- The largest gear in a decorative train on a wall clock's face, and the one that catches the eye. Two per clock, 40,000 a year.
- It turns freely at 0.7 rpm, and viewers should be able to follow its turning.
- Meshes at 64 mm centres with 34-tooth gears that turn at 1 rpm: module 1.5, 20 degrees, profile shift 0.8 at the back and 0.72 at the front.
- Heights count from the thrust washer behind the gear. The mating teeth lie between 2 and 6.4 mm, and the underside of the axle's 5.5 mm head is at 6.2 mm.
- The axle's journal is brass, 4 mm in diameter. End float: 0.2 to 0.5 mm.
- The next gear that it must not touch leaves a radius of 43 mm.
- Teeth carry 0.05 N. Weight adds friction, and the drive has little torque.
- Dry rooms.

A speed of 0.7 against a 34-tooth mate gives 48 teeth and 77 mm across the tips. A gear of that size has to be light, so six windows leave only 4.5 mm arms between the hub area and the rim.

ABS, moulded and painted gold, lets the ornament come in the same shot: a six-pointed star 0.6 mm above the web, a small pinion shape on top of it and six rivet-like studs. The pinion drives nothing. One more stud sits on a single arm and breaks the sixfold pattern, so the eye can follow a turn.

The web is 2.4 mm thick inside a 4 mm wide rim. The windows have 1 degree of draft and 2.5 mm corners, and the teeth thin slightly toward the front so that they leave the mould.

The hub reaches 2 mm behind the web and the pinion's top is 3.8 mm in front of the web's back. That makes 5.8 mm, with 0.4 mm of float in the 6.2 mm space. The bore is 4.2 mm.

CAD program (FreeCAD, mm):

```python
"""Large gear. z points toward the viewer and counts from the back of the web, 2 mm in front of the hub's end that runs on the thrust washer."""

import FreeCAD as App
import Part
from FreeCAD import Vector
from math import acos, asin, cos, degrees, pi, radians, sin, tan

MODULE, PRESSURE, SHIFT = 1.5, 20, 0.8
LARGE = 48
FACE_W, WEB, DRAFT, FRONT_SHIFT = 4, 2.4, 1, 0.72  # less shift at the front gives the teeth their draft
HUB_D = 8
HUB_L = 2
HUB_FILLET = 0.8
BORE = 4.2
LARGE_RIM, LARGE_WINDOW, LARGE_ARMS, ARM_W, LARGE_CORNER = 32, (19, 29.5), 6, 4.5, 2.5
STAR_R, STAR_H, SCALLOP_AT, SCALLOP_R = 18.5, 3, 23, 10
STUD_AT, ARM_STUD_AT, STUD_D = 15.5, 27.5, 3.5
PINION_TEETH, PINION_MODULE, PINION_SHIFT = 18, 0.9, 0.5
LOW_SEAT = 3.8

ORIGIN, Z_AXIS = Vector(0, 0, 0), Vector(0, 0, 1)
SLOPE = tan(radians(DRAFT))


def polar(r, angle, z=0):
    return Vector(r * cos(radians(angle)), r * sin(radians(angle)), z)


def spline(points):
    curve = Part.BSplineCurve()
    curve.interpolate(points)
    return curve.toShape()


def arc(centre, r, start, end):
    return Part.Arc(Part.Circle(centre, Z_AXIS, r), radians(start), radians(end)).toShape()


def toothed(teeth, module=MODULE, shift=SHIFT, z=0):
    """The outline of an involute gear with rounded roots, one tooth on +x."""
    pitch, alpha = module * teeth / 2, radians(PRESSURE)
    tip, root = pitch + module * (1 + shift), pitch - module * (1.25 - shift)
    flank = []
    for k in range(5):
        r = root + module / 4 + (tip - root - module / 4) * k / 4
        roll = acos(pitch * cos(alpha) / r)
        flank.append((r, degrees((pi / 2 + 2 * shift * tan(alpha)) / teeth + tan(alpha) - alpha - tan(roll) + roll)))
    outline = []
    for k in range(teeth):
        angle, step = 360 / teeth * k, 360 / teeth
        rising, falling = [[polar(r, angle + side * half, z) for r, half in flank] for side in (-1, 1)]
        following = polar(flank[0][0], angle + step - flank[0][1], z)
        outline += [
            spline(rising),
            Part.Arc(rising[-1], polar(tip, angle, z), falling[-1]).toShape(),
            spline(falling[::-1]),
            Part.Arc(falling[0], polar(root, angle + step / 2, z), following).toShape(),
        ]
    return Part.Wire(outline)


def dome(d):
    """A low rivet head that stands on z = 0."""
    return Part.makeSphere(5 * d / 8, Vector(0, 0, -3 * d / 8), Z_AXIS, degrees(asin(3 / 5)), 90)


def gear_blank(teeth, rim):
    """The toothed rim, the sunk web and the hub behind it."""
    back = toothed(teeth)
    front = toothed(teeth, shift=FRONT_SHIFT, z=FACE_W)
    depth = FACE_W - WEB
    recess = Part.makeCone(rim - depth * SLOPE, rim, depth, Vector(0, 0, WEB))
    hub = Part.makeCone(HUB_D / 2 - HUB_L * SLOPE, HUB_D / 2, HUB_L, Vector(0, 0, -HUB_L))
    blank = Part.makeLoft([back, front], True, True).cut(recess).fuse(hub)
    hub_edge = min(blank.Edges, key=lambda edge: edge.CenterOfMass.Length)
    return blank.makeFillet(HUB_FILLET, [hub_edge])


def window_outline(inset, z):
    """The window between the arm on +x and the next one, drawn in by inset on all sides."""
    step = 360 / LARGE_ARMS
    corner = LARGE_CORNER - inset
    inner, outer = LARGE_WINDOW[0] + LARGE_CORNER, LARGE_WINDOW[1] - LARGE_CORNER
    a, b = [degrees(asin((ARM_W / 2 + LARGE_CORNER) / r)) for r in (inner, outer)]
    inner_1, inner_2 = polar(inner, a, z), polar(inner, step - a, z)
    outer_1, outer_2 = polar(outer, b, z), polar(outer, step - b, z)
    to_arm_1, to_arm_2 = polar(corner, -90), polar(corner, step + 90)
    return Part.Wire([
        arc(Vector(0, 0, z), LARGE_WINDOW[1] - inset, b, step - b),
        arc(outer_2, corner, step - b, step + 90),
        Part.makeLine(outer_2 + to_arm_2, inner_2 + to_arm_2),
        arc(inner_2, corner, step + 90, step - a + 180),
        arc(Vector(0, 0, z), LARGE_WINDOW[0] + inset, a, step - a),
        arc(inner_1, corner, a + 180, 270),
        Part.makeLine(inner_1 + to_arm_1, outer_1 + to_arm_1),
        arc(outer_1, corner, -90, b),
    ])


between = 180 / LARGE_ARMS
window = Part.makeLoft([window_outline(WEB * SLOPE, 0), window_outline(0, WEB)], True, True)
windows = [window.rotated(ORIGIN, Z_AXIS, 360 / LARGE_ARMS * k) for k in range(LARGE_ARMS)]

rise = STAR_H - WEB
star = Part.makeCone(STAR_R, STAR_R - rise * SLOPE, rise, Vector(0, 0, WEB)).rotated(ORIGIN, Z_AXIS, between)
scallop = Part.makeCone(SCALLOP_R, SCALLOP_R + rise * SLOPE, rise, Vector(SCALLOP_AT, 0, WEB))
for k in range(LARGE_ARMS):
    star = star.cut(scallop.rotated(ORIGIN, Z_AXIS, between + 360 / LARGE_ARMS * k))

pinion = Part.Face(toothed(PINION_TEETH, PINION_MODULE, PINION_SHIFT, z=STAR_H)).extrude(
    Vector(0, 0, LOW_SEAT - STAR_H)
)

gear = gear_blank(LARGE, LARGE_RIM)
for opening in windows:
    gear = gear.cut(opening)
gear = gear.fuse(star).fuse(pinion)
for k in range(LARGE_ARMS):
    gear = gear.fuse(dome(STUD_D).translated(polar(STUD_AT, 360 / LARGE_ARMS * k, STAR_H)))
gear = gear.fuse(dome(STUD_D).translated(Vector(ARM_STUD_AT, 0, WEB)))

result = gear.cut(Part.makeCylinder(BORE / 2, HUB_L + LOW_SEAT + 2, Vector(0, 0, -HUB_L - 1)))
Part.show(result)
```
